- Job: drives the third reduction of a servo at up to 1,270 rpm, on a fixed 2 mm hardened pin with grease.
- Shoulders limit it at z 0 (datum) and z 7.2, with 0.2 of end float.
- Mate: a hardened 45-tooth wheel, module 0.3, 20°, shift -0.4, 8.55 away, face z 5.05 to 6.95. Ratio 12:45, tooth force 42 N at stall, after friction.
- Carries a brass wheel, which may grip it between z 0.2 and 2.25 and brings 0.09 N m.
- 20,000 a year.
- Play on the pin shows at the servo's horn, so keep it near 0.02.
- Bores under 3 mm can't be ground or lapped in this shop.

42 N on a 1.9 mm face presses these small flanks with about 1,320 MPa, too much for soft steel. So the pinion is 16MnCr5: turned, reamed, hobbed, hardened, and its hub ground.

It is 7 long, to fill the space between the shoulders less the float. The hub, 3 across and 2.2 long, takes the wheel. The rest is toothed, 4.8 in all, and reaches past the far wheel's face. The root circle is 3.09, so the hub lets the hob run out and leaves the tooth ends as a stop for the wheel.

The bore is reamed to 2.02 before hardening and gauged afterwards. A pressed wheel would close it, so it is 0.03 wider under the hub and for 0.8 beyond. The last 4 mm keep the close fit.

The model, in CadQuery:

```python
"""Pinion B."""

from math import acos, cos, pi, radians, sin, tan
import cadquery as cq

FAST_STAGE = (0.3, 12, 45, 0.4, 20)  # module, pinion teeth, wheel teeth, the shift that the pinion gains and the wheel gives up, pressure angle: the finest hob, and a pinion that takes a reamed bore
BACKLASH = 0.015
CLOSE_BORE = 2.02
HUB_RELIEF, RELIEF_RUN_ON = 0.03, 0.8  # the bore is wider under a pressed wheel, which closes it, and so far past the shoulder
HUB_D = 3
HUB_B_L = 2.2
PINION_B_L = 7
TURNED_BREAK = 0.15


def tip_radius(gear):
    module, teeth, shift, _ = gear
    return module * (teeth / 2 + 1 + shift)


def pinion_of(stage):
    return stage[0], stage[1], stage[3], stage[4]


def gear_plan(plane, gear, backlash=BACKLASH):
    """An involute spur gear with a tooth on +x."""
    module, teeth, shift, pressure_angle = gear
    alpha, pitch_r = radians(pressure_angle), module * teeth / 2
    base_r, tip_r, root_r = pitch_r * cos(alpha), tip_radius(gear), pitch_r - module * (1.25 - shift)
    foot_r, thickness = max(base_r, root_r), module * (pi / 2 + 2 * shift * tan(alpha)) - backlash
    radii = [foot_r + (tip_r - foot_r) * (k / 4) ** 1.5 for k in range(5)]

    def half(r):
        roll = acos(min(1, base_r / r))
        return thickness / (2 * pitch_r) + tan(alpha) - alpha - tan(roll) + roll

    def at(r, angle):
        return r * cos(angle), r * sin(angle)

    step = 2 * pi / teeth
    plan = plane.moveTo(*at(root_r, -half(foot_r)))
    for middle in (k * step for k in range(teeth)):
        if root_r < base_r:
            plan = plan.lineTo(*at(foot_r, middle - half(foot_r)))
        plan = (
            plan.spline([at(r, middle - half(r)) for r in radii[1:]], includeCurrent=True)
            .threePointArc(at(tip_r, middle), at(tip_r, middle + half(tip_r)))
            .spline([at(r, middle + half(r)) for r in radii[-2::-1]], includeCurrent=True)
        )
        if root_r < base_r:
            plan = plan.lineTo(*at(root_r, middle + half(foot_r)))
        plan = plan.threePointArc(at(root_r, middle + step / 2), at(root_r, middle + step - half(foot_r)))
    return plan.close()


stage = FAST_STAGE
length = PINION_B_L
bore = CLOSE_BORE
hub_d = HUB_D
hub_l = HUB_B_L

hub = cq.Workplane("XY").circle(hub_d / 2).extrude(hub_l).faces("<Z").edges().chamfer(TURNED_BREAK)
toothing = gear_plan(cq.Workplane("XY", origin=(0, 0, hub_l)), pinion_of(stage)).extrude(length - hub_l)

result = (
    hub.union(toothing)
    .cut(cq.Workplane("XY").circle(bore / 2).extrude(length))
    .cut(cq.Workplane("XY").circle((bore + HUB_RELIEF) / 2).extrude(hub_l + RELIEF_RUN_ON))
)
```
